A roller brush turns on an aluminium tube, and this shaft end drives it. Distances run outward from the tube's end face.
- Tube: 28 mm outside, reamed to 24.50 mm for 42 mm inward.
- A plate stands from 10 to 20 mm. Its hole is 21 mm wide up to 14 mm, and from there a 12 × 24 × 6 bearing sits flush with the outer face. The shaft end must locate the bearing's inner ring.
- A belt pulley, 23 mm long with a 12.02 mm keyed bore, follows from 20 to 43 mm. Its key is 4 × 4 × 20 mm, centred at 31 mm, and stands 1.5 mm out of the shaft.
- An M5 screw and washer clamp pulley and bearing endwise.
- Torque: 3.5 N m rated, 7 N m peak. Allow 550 N of belt pull, tension included, 18.5 mm outside the bearing's middle.
- Constantly wet. 200 a year.

Constant water calls for stainless, and 303 turns well. I avoid a cross pin in the tube: a plug 40 mm long and 24.55 mm in diameter is pressed into the 24.50 mm bore. That fit holds about 100 N m by estimate, against a peak of 7, and needs no clocking.

A 28 mm collar, 4 mm thick, stops the plug against the tube's end. The shaft then steps down through 20 mm to 15.5 mm, which passes the plate's 21 mm hole and ends as the shoulder for the bearing's inner ring at 14 mm. From there it is 12.01 mm, a light press in the bearing. The belt's 550 N bends it with 10.2 N m, about 60 MPa at the bearing.

The end stops at 42.5 mm, 0.5 mm short of the pulley, so the washer clamps the pulley and not the shaft. The key seat is 2.5 mm deep. It leaves only 1 mm over the M5 thread, which makes that the part's thinnest place.

The model, in CadQuery:

```python
"""Drive stub. z runs outward from the plug's inner end, so the tube's end face lies at z = 40."""

from math import radians, tan
import cadquery as cq

EDGE = 0.5  # lead-in chamfer
PITCH = {3: 0.5, 4: 0.7, 5: 0.8, 6: 1, 8: 1.25}
B6901 = (12, 24, 6)
TIGHT = 0.01
CLAMP_GAP = 0.5
HEAD_Y = 597
BRUSH_L = 1140
CORE_D = 28
PLUG_L = 40
CORE_SEAT, STUB_PRESS = (24.5, PLUG_L + 2), 0.05  # in the reamed ends the fit alone carries 100 N m, against 7 at the peak
BRUSH_COLLAR = (44, 16)
BRUSH_FLOAT = 2  # end play of the brush on its tube, for it to grow in the sun
BRUSH_SPAN = BRUSH_L + BRUSH_FLOAT
CORE_L = BRUSH_SPAN + 2 * BRUSH_COLLAR[1]
END_T = 10
SMALL_BELT_W = 12
SMALL_PULLEY_Y = HEAD_Y + END_T
SMALL_HUB_L = 8
STUB_KEY = (12, 4, 7.5)
SMALL_KEY_L = 20
SMALL_KEY_Z = 11
END_TAP = 12
STUB = [(CORE_SEAT[0] + STUB_PRESS, PLUG_L), (CORE_D, 4), (20, HEAD_Y - CORE_L / 2 - 6), (15.5, END_T - B6901[2] + 2)]
SMALL_PULLEY_L = SMALL_HUB_L + SMALL_BELT_W + 3
DRIVE_STUB = STUB + [(B6901[0] + TIGHT, B6901[2] + SMALL_PULLEY_L - CLAMP_GAP)]
STUB_KEY_Z = SMALL_PULLEY_Y + SMALL_KEY_Z - CORE_L / 2 + PLUG_L


def length(steps):
    return sum(step[1] for step in steps)


def contour(steps):
    """(radius, z) along a stepped shaft, with a lead-in on each edge."""
    points, z = [], 0
    for k, (d, long) in enumerate(steps):
        r = d / 2
        first, last = (not 0 <= n < len(steps) or d - steps[n][0] > 2 * EDGE for n in (k - 1, k + 1))
        points += [(r - EDGE, z), (r, z + EDGE)] if first else [(r, z)]
        z += long
        points += [(r, z - EDGE), (r - EDGE, z)] if last else [(r, z)]
    return points


def spun(points):
    """Revolves a line of (radius, z) about z."""
    closed = [(0, points[0][1])] + points
    if points[-1][0]:
        closed.append((0, points[-1][1]))
    return cq.Workplane("XZ").polyline(closed).close().revolve(360, (0, 0), (0, 1))


def drilled_depth(size, depth):
    return depth + 3 * PITCH[size]


def tapped(size, depth, mouth):
    """A blind tapped hole down from z = mouth, with the tap drill's run-on and point."""
    core, floor = (size - PITCH[size]) / 2, drilled_depth(size, depth)
    points = [(size / 2, 0), (size / 2, depth), (core, depth), (core, floor), (0, floor + core * tan(radians(31)))]
    return spun([(r, mouth - z) for r, z in points])


_, wide, top = STUB_KEY
keyway = (
    cq.Workplane("YZ")
    .workplane(offset=top - wide)
    .center(0, STUB_KEY_Z)
    .slot2D(SMALL_KEY_L, wide, 90)
    .extrude(wide)
)

result = spun(contour(DRIVE_STUB)).cut(keyway).cut(tapped(5, END_TAP, length(DRIVE_STUB)))
```
